The fast drive shaft of a robot's wrist tilt ends just behind a hole in one cheek of the wrist. Something must hold its last bearing and close the hole, so that grease stays in and hose water out.

The hole opens in the floor of a round pocket in the cheek's outside, 138 mm across and 24 mm deep. Take that floor, a milled face, as datum, depths going inward. The hole is 47 mm across. It runs through 24 mm of cheek and on into the output side of the tilt's reducer, which is screwed to the cheek and has the same 47 mm bore to a depth of more than 40 mm. The shaft is 17 mm thick and ends at a depth of 26 mm; its ball bearing, 35 mm outside and 10 wide, sits at 26 to 36. Round the hole's mouth the face has a groove with an O-ring, out to 53.6 mm across, and three M6 threads on a 72 mm circle. A steel ring with a 100 mm bore lies on the same face.

The shaft turns at up to 2,600 rpm and loads the bearing with about 200 N. We make 400 robots a year.

The bearing sits deep in the hole, so the cap is a flange with a long spigot. The load is only 200 N and every gram sits at the arm's end, hence 6061 aluminium. All its working surfaces are round, so it is turned from bar.

The spigot is 46.94 mm across and 36 mm long, which puts the bearing's seat at its inner end. Round the 35.03 mm seat 6 mm of wall is left. The bearing's outer ring is set in retaining compound, so the seat needs no press fit. Behind it a 26 mm recess, 4 mm deep, keeps the inner ring and the shaft's end free. Spigot and seat are cut in one chucking, so they run true to each other.

The flange is 88 mm across and 8 thick. It covers the O-ring, gives the three screw heads their seat and stays inside the 100 mm ring.

The model, in CadQuery:

```python
"""Gear cap. z runs inward along the shaft; the cheek's face, on which the flange lies, is at z = -152."""

import cadquery as cq

PLAY = 0.06  # on the diameter of pilots and running fits
BOND = 0.03  # G7: the ball bearings' outer rings are set in retaining compound
LEAD = 0.8
CLEAR = 6.6  # ISO 273, M6
CENTRE = 47  # the reducer's centre bore
BEARING = 35  # outer diameter of the 6003

flange = 88 / 2
pilot = (CENTRE - PLAY) / 2
relief = 26 / 2
seat = (BEARING + BOND) / 2

# A turned body with its bore, with a lead-in on each edge that stands out.
profile = [
    (0, -160),
    (flange - LEAD, -160),
    (flange, -160 + LEAD),
    (flange, -152 - LEAD),
    (flange - LEAD, -152),
    (pilot, -152),
    (pilot, -116 - LEAD),
    (pilot - LEAD, -116),
    (seat + LEAD, -116),
    (seat, -116 - LEAD),
    (seat, -126),
    (relief + LEAD, -126),
    (relief, -126 - LEAD),
    (relief, -130),
    (0, -130),
]
body = cq.Workplane("XZ").polyline(profile).close().revolve(360, (0, 0), (0, 1))

# Screw holes through the flange
result = (
    body.copyWorkplane(cq.Workplane("XY", origin=(0, 0, -152)))
    .polarArray(72 / 2, 0, 360, 3)
    .hole(CLEAR)
)
```
